When a track's running gear is slid into its frame, 1 mm of room is left at each cross pin, between a round spacer (44 outside, 25 bore) and the frame's side plate. Something has to fill it before an M16 bolt goes through the plate and draws everything up with 19 kN; otherwise the plate is bent inward. The plate has a 17 mm hole, or at some pins a slot 17 wide. The filler goes in from below and must be held on centre by hand until the bolt is through. The plate's lower edge lies 38 to 47 mm under the pin's centre. It stays in for good, in mud and water. 1,200 a year.

A plain washer would fill the gap, but nobody could hold it on centre up there. So I give it a handle: a disc of 44 mm, as wide as the spacer, with a tab 14 wide that reaches 40 mm from the centre. Hanging down, the tab ends close to the plate's lower edge, where fingers can steer it.

The hole is 17, like the plate's, so the bolt finds its way when the two line up. Across a slot, the full disc spreads the load over both edges.

It is cut by laser from 1 mm DC01 sheet, which gives the thickness directly. The pressure is low: 19 kN on the spacer's face of about 940 mm² is 20 MPa, so soft steel will do. Tumbling takes the burr off, which would otherwise hold the faces apart, and the shim is then zinc plated, 8 µm a face, cut edges too. That adds only 0.016 mm to the thickness, less than the sheet itself may vary. Blackening would add almost nothing, but it hardly keeps rust off, and this shim stays in mud and water for good. Zinc is used up in time too, but first on the bare tab, whose work is done once the bolt is through.

The model, in build123d:

```python
"""Pin shim. Held by its tab, which points to -Y, until its bolt is through.

Zinc plated after tumbling, 0.008 a face, which isn't drawn.
"""

from build123d import *

CLAMP_D = 44  # the spacers and shims that the cross pins' bolts clamp across the slots
SHIM, PIN_SHIM = 1, (CLAMP_D, 14, 40)  # fill the room that the running gear has a side; the paddle's diameter, its tab's width and reach
PIN_HOLE = 17

d, width, reach = PIN_SHIM
with BuildPart() as shim:
    with BuildSketch():
        Circle(d / 2)
        RectangleRounded(width, reach, 3, align=(Align.CENTER, Align.MAX))
        Circle(PIN_HOLE / 2, mode=Mode.SUBTRACT)
    extrude(amount=SHIM)

result = shim.part
```
